This piece closes one side of a robot's sealed hull and carries that side's track and drive. In mm forward and up from the floor under the drive axle, its edge follows the hull skin through (27, 205), (−42, 173), (−42, 62), (660, 62), (735, 128), (735, 166), (640, 205), with 6 mm bends. A 56 mm motor passes through at (−7, 133) on the left side and (41, 99) on the right; its cover takes M5 at (74, 84), (62, 132), (17, 164), (−32, 159), (−22, 96), (11, 73). Track bosses with 12 mm spigots sit at (120, 118), (296, 165), (425, 110), (596, 164), (686, 114). Handles take M6 at (112, 160), (99, 180), (704, 140), (711, 163), and a bracket M5 at (−5, 178), (18, 186). Kerbs put 2.65 kN on a wheel. Rain is normal; the screws go in with thread locker, which also seals threads that run right through into the hull; 80 a year.

Much of the robot bolts or welds to this plate, so it must weld well and also hold threads. I use 5 mm 5052 sheet: it welds cleanly, and an M5 screw gets a full diameter of thread without inserts.

It is laser cut, which gives the outline and all holes in one go. The threads are tapped after welding, so heat doesn't spoil them.

The left and right motor places are only 58.3 mm apart, and one plate has to serve both sides. Two separate 58 mm holes would leave a 0.3 mm strip between them, so one 58 mm wide slot takes both. It still leaves 5.8 mm of plate at the rear edge.

The boss holes are 12.3 mm, so the spigots locate themselves before welding. Every hole a left or a right side needs is in the same plate, so one part number serves both sides.

The model, in CadQuery:

```python
"""Hull side."""

import math
import cadquery as cq


def sin(angle):
    return math.sin(math.radians(angle))


def cos(angle):
    return math.cos(math.radians(angle))


def polar(radius, angle, centre=(0, 0)):
    return centre[0] + radius * cos(angle), centre[1] + radius * sin(angle)


SIDE_T = 5
SKIN_T = 3
SKIN_R = 3
FLOOR_Z = 62
DECK_Z = 205
REAR_Y, REAR_TOP_Z, PANEL_SLOPE = -42, 173, 25
PANEL_RUN = (DECK_Z - REAR_TOP_Z) / sin(PANEL_SLOPE)
NOSE_Y, NOSE_LOW_Z, NOSE_HIGH_Z, CHIN_Y, BROW_Y = 735, 128, 166, 660, 640
HULL_LINE = [polar(PANEL_RUN, PANEL_SLOPE, (REAR_Y, REAR_TOP_Z)), (REAR_Y, REAR_TOP_Z), (REAR_Y, FLOOR_Z), (CHIN_Y, FLOOR_Z),
             (NOSE_Y, NOSE_LOW_Z), (NOSE_Y, NOSE_HIGH_Z), (BROW_Y, DECK_Z)]
BOSSES = [(120, 118), (296, 165), (425, 110), (596, 164), (686, 114)]
BOSS_PILOT = 12
HANDLES = {"Rear": ((112, 160), (62, 236)), "Front": ((704, 140), (748, 277))}  # foot and grip of each post
POST_SCREW_STEP = 24
BRACKET_SCREWS = [(-5, 178), (18, 186)]
CARCASS = 6
TREAD = 6
SPROCKET_D = 160
SPROCKET_AT = (0, SPROCKET_D / 2 + CARCASS + TREAD)
MODULE = 1.5
GEAR_TEETH = 37
PINION_TEETH = 18
GEAR_CENTRES, MOTOR_ANGLES = MODULE * (GEAR_TEETH + PINION_TEETH) / 2, {-1: 100, 1: 10}  # left and right: the motors lie side by side across the hull
TRACK_MOTOR_D = 56
PLATE_SCREWS = [(74, -61), (74, -22), (74, 22), (74, 61), (22, 114), (22, -114)]  # radius from the drive axle, and angle from the line that runs from it midway between the two motors


def toward(a, b, distance):
    share = distance / math.dist(a[:2], b[:2])
    return a[0] + (b[0] - a[0]) * share, a[1] + (b[1] - a[1]) * share


MOTORS_AT = {side: polar(GEAR_CENTRES, angle, SPROCKET_AT) for side, angle in MOTOR_ANGLES.items()}
MOTORS_LINE = sum(MOTOR_ANGLES.values()) / 2


def post_screws(kind):
    foot, grip = HANDLES[kind]
    return [foot, toward(foot, grip, POST_SCREW_STEP)]


def make_hull_side():
    motor_span = math.dist(*MOTORS_AT.values())
    plate_screws = [polar(r, MOTORS_LINE + a, SPROCKET_AT) for r, a in PLATE_SCREWS]
    return (
        cq.Workplane("XY")
        .polyline(HULL_LINE)
        .close()
        .extrude(SIDE_T)
        # the corners at the deck stay sharp
        .edges("|Z")
        .filter(lambda e: e.Center().y < DECK_Z - 1)
        .fillet(SKIN_R + SKIN_T)
        .faces(">Z")
        .workplane(origin=(0, 0, SIDE_T))
        # one way in for both track motors
        .pushPoints([toward(*MOTORS_AT.values(), motor_span / 2)])
        .slot2D(motor_span + TRACK_MOTOR_D + 2, TRACK_MOTOR_D + 2, MOTORS_LINE + 90)
        .cutThruAll()
        .pushPoints(BOSSES)
        .hole(BOSS_PILOT + 0.3)
        .pushPoints(plate_screws + BRACKET_SCREWS)
        .hole(5)
        .pushPoints(post_screws("Rear") + post_screws("Front"))
        .hole(6)
    )


result = make_hull_side()
```
